When a robot's lifting deck is up, fingers could get in under its side edges to the chains, so each of those edges needs a guard, 400 a year. With the deck up, the surrounding cover's surface lies 84 mm below the deck's top; the guard travels 50 mm down with the deck through an opening that leaves 5 mm beside it. It meets M4 threads in the deck's edge, 180 mm either side of the middle and 6 mm below the top, and M4 nuts in the neighbouring end guards, at the same two places but 64 mm below the deck's top; over those end guards the deck measures 400 mm. Their 1.5 mm sheet turns 30 mm round each corner and lies between the guard and the deck's edge, at the upper screws too. It bears no load but knocks and wiping.

To close the gap with the deck up, the guard has to end below the cover's surface. It reaches 90 mm under the deck's top and so dips 6 mm into the opening. Its upper edge stays 0.5 below the top, where it can't hold up whatever is set down there.

A flat sheet does the job. Its four corners are screwed, two to the deck and two to the end guards, and these stiffen it. That lets 1.5 mm of 5052 suffice, which also leaves room for button heads in the 5 mm gap.

The length is 398 mm, 1 short of the end guards at each side, so no edge sticks out. Corners are rounded to 2 mm. It is laser cut with its 4.5 mm holes, needs no bending, and fits either side of the deck.

CAD program (OpenSCAD, mm):

```openscad
// Skirt side, drawn flat: x runs along the deck from its middle, y is the height above the floor with the deck up, so the deck's top is at y = 412, and z points outward.

$fn = 96;

DECK_L = 400;
DECK_Z = 412;
DECK_T = 10;
DECK_SKIRT_T = 1.5;
DECK_SKIRT_Z0 = 322;
DECK_SCREW_X = 180;
DECK_SCREW_Z = 348;
CLEAR_M4 = 4.5;
SIDES = [-1, 1];

DECK_UNDER = DECK_Z - DECK_T;
DECK_EDGE_Z = DECK_UNDER + DECK_T / 2 - 1;

height = DECK_Z - 0.5 - DECK_SKIRT_Z0;

// Round holes, to be taken from a sketch.
module holes(d, points) {
    for (p = points)
        translate(p) circle(d = d);
}

module rounded(length, width, radius, at = [0, 0]) {
    translate(at)
        offset(r = radius)
            square([length - 2 * radius, width - 2 * radius], center = true);
}

linear_extrude(height = DECK_SKIRT_T)
    difference() {
        rounded(DECK_L - 2, height, 2, [0, DECK_SKIRT_Z0 + height / 2]);
        holes(CLEAR_M4, [for (end = SIDES, z = [DECK_SCREW_Z, DECK_EDGE_Z]) [end * DECK_SCREW_X, z]]);
    }
```
